- The uppermost platform of a small indoor robot; it carries a webcam at its front edge.
- Datum: centre of the top face, x right, y rearward, mm.
- It rests on three 12 mm square posts at radius 71, at −65°, 55° and 175°. Each has a tenon 6.9 radially × 9.9, 2.8 long, with corners rounded to 2.45, on top. These joints are never opened.
- The webcam's clip, 32 × 52, sticks on with foam tape that covers x 3 to 27 and y −61 to −19. It needs a flat, closed surface.
- Load: webcam and cord, 75 g; 3.7 N in a 5 g landing.
- The robot falls over now and then, so no corners that catch or break off.
- Quantity: five a year.

With only 3.7 N to carry, this deck is sized by its joints. The tenons are 2.8 mm long, so I give them mortises 3 mm deep from below. In 5 mm plywood that leaves 2 mm closed above each post and an unbroken top face for the tape. Glue alone holds the posts, since nobody has to part them.

The posts' outer corners lie 77.2 mm from the centre; a 155 mm disc covers them with no overhang to catch in a fall. A round outline also has no corners to break off. Each mortise has a 0.4 mm lead-in, so that three posts find their places together. Everything that is cut opens downward, so the deck is routed in one set-up with its underside up.

The part in CadQuery (millimetres):

```python
"""Top deck."""

import cadquery as cq

DECK_D, DECK_T = 155, 5
POST_RING_R = 71
UPPER_POST_START, POSTS = -65, 3  # degrees from +x
TENON = (7, 10)
TENON_R = 2.5
HEAD_MORTISE = 3
LEAD_IN = 0.4

deck = cq.Workplane("XY").circle(DECK_D / 2).extrude(-DECK_T)

mortise = (
    cq.Workplane("XY", origin=(POST_RING_R, 0, -DECK_T))
    .rect(*TENON)
    .extrude(HEAD_MORTISE)
    .edges("|Z")
    .fillet(TENON_R)
)
for k in range(POSTS):
    deck = deck.cut(mortise.rotate((0, 0, 0), (0, 0, 1), UPPER_POST_START + 360 * k / POSTS))

# lead-in round the mortise mouths, not the deck's rim
result = (
    deck.faces("<Z")
    .edges()
    .filter(lambda e: e.Length() < DECK_D)
    .chamfer(LEAD_IN)
)
```
